This plate is the base of a welded frame that carries four magnet heads on a robot arm. From its centre, the heads hang on M22 threaded bushes at x ±102.5 and y ±188 mm, each clamped by 36 mm nuts and pulling down with up to 530 N. A hub tube of 101.6 mm outside diameter is welded on top at the centre. Four ribs, 5 mm thick, run along the lines to the bushes out to 190 mm, each with two tabs 15 mm long centred at 85 and 155 mm. They need about 1 mm of play along the arm, so that they can be pushed against the tube. From below, an air block of 72 x 38 mm, centred at y -8, reaches through. Its cover takes three M5 screws on a 42 mm radius at 0, 120 and 240 degrees. Oil mist is present. We need 100 a year.

The outline is two crossed arms and a central disc, all flat, so it is laser cut from 5 mm stainless 304. That welds to the hub and needs no paint. The arms are 50 mm wide, which keeps the nuts, 41.6 mm across corners, inside their edges, and they run 25 mm past each bush centre.

The ribs carry most of the bending. Beyond their ends the plate works alone: 530 N x 24 mm / 208 mm³ = 61 MPa, which 304 takes easily.

The tab slots are 16.2 x 5.4 mm, so a rib has 1.2 mm of play along the arm and can be pushed against the tube. The opening is 74 x 56 mm and centred, though the air block is not. It clears the block by 1 mm at the tightest sides, and the plate can lie either face up. The 22.5 mm bush holes and the M5 threads are finished after welding, when the frame has stopped moving.

The model, in FreeCAD:

```python
"""Cross plate."""

import math
import FreeCAD as App
import Part
from FreeCAD import Vector

M5 = (5, 0.8, 4.2)
PITCH_X, PITCH_Y = 205, 376  # between gripper centres
LEGS = [(-PITCH_X / 2, -PITCH_Y / 2), (PITCH_X / 2, -PITCH_Y / 2), (PITCH_X / 2, PITCH_Y / 2), (-PITCH_X / 2, PITCH_Y / 2)]
ARM_ANGLES = [math.degrees(math.atan2(y, x)) for x, y in LEGS]
ARM_R = math.hypot(*LEGS[0])
PLATE_T = 5
ARM_W = 50
ARM_OVER = 25
ARM_TIP_R = 15
ARM_HOLE_D = 22.5
ARM_ROOT_R = 1
OPENING_X, OPENING_Y, OPENING_R = 74, 56, 4  # the manifold reaches up through it
RIB_T = 5
TAB_AT = (85, 155)
TAB_L = 15
TAB_PLAY = 0.4
TUBE_D = 101.6
TAB_SLIDE = 1.2
COVER_SCREW_R = 42
COVER_SCREW_ANGLES = (0, 120, 240)

ORIGIN = Vector(0, 0, 0)
Z = Vector(0, 0, 1)


def on_circle(r, angles):
    return [(r * math.cos(math.radians(a)), r * math.sin(math.radians(a))) for a in angles]


def upright_edges(shape):
    return [e for e in shape.Edges if abs(e.CenterOfMass.z - PLATE_T / 2) < 1e-3]


def centred_box(length, width, x=0):
    return Part.makeBox(length, width, PLATE_T, Vector(x - length / 2, -width / 2, 0))


def rounded_box(length, width, radius):
    box = centred_box(length, width)
    return box.makeFillet(radius, upright_edges(box))


# the seam of the disc lies inside an arm
disc = Part.makeCylinder(TUBE_D / 2, PLATE_T).rotated(ORIGIN, Z, ARM_ANGLES[0])
arm = rounded_box(2 * (ARM_R + ARM_OVER), ARM_W, ARM_TIP_R)
plate = disc.fuse([arm.rotated(ORIGIN, Z, angle) for angle in ARM_ANGLES[:2]]).removeSplitter()

roots = [
    e for e in upright_edges(plate)
    if math.hypot(e.CenterOfMass.x, e.CenterOfMass.y) < TUBE_D and abs(e.CenterOfMass.y) > 1
]
plate = plate.makeFillet(ARM_ROOT_R, roots)

cuts = [rounded_box(OPENING_X, OPENING_Y, OPENING_R)]
for x, y in LEGS:
    cuts.append(Part.makeCylinder(ARM_HOLE_D / 2, PLATE_T, Vector(x, y, 0)))
for angle in ARM_ANGLES:
    for at in TAB_AT:
        cuts.append(centred_box(TAB_L + TAB_SLIDE, RIB_T + TAB_PLAY, at).rotated(ORIGIN, Z, angle))
for x, y in on_circle(COVER_SCREW_R, COVER_SCREW_ANGLES):
    cuts.append(Part.makeCylinder(M5[0] / 2, PLATE_T, Vector(x, y, 0)))

result = plate.cut(cuts)
Part.show(result)
```
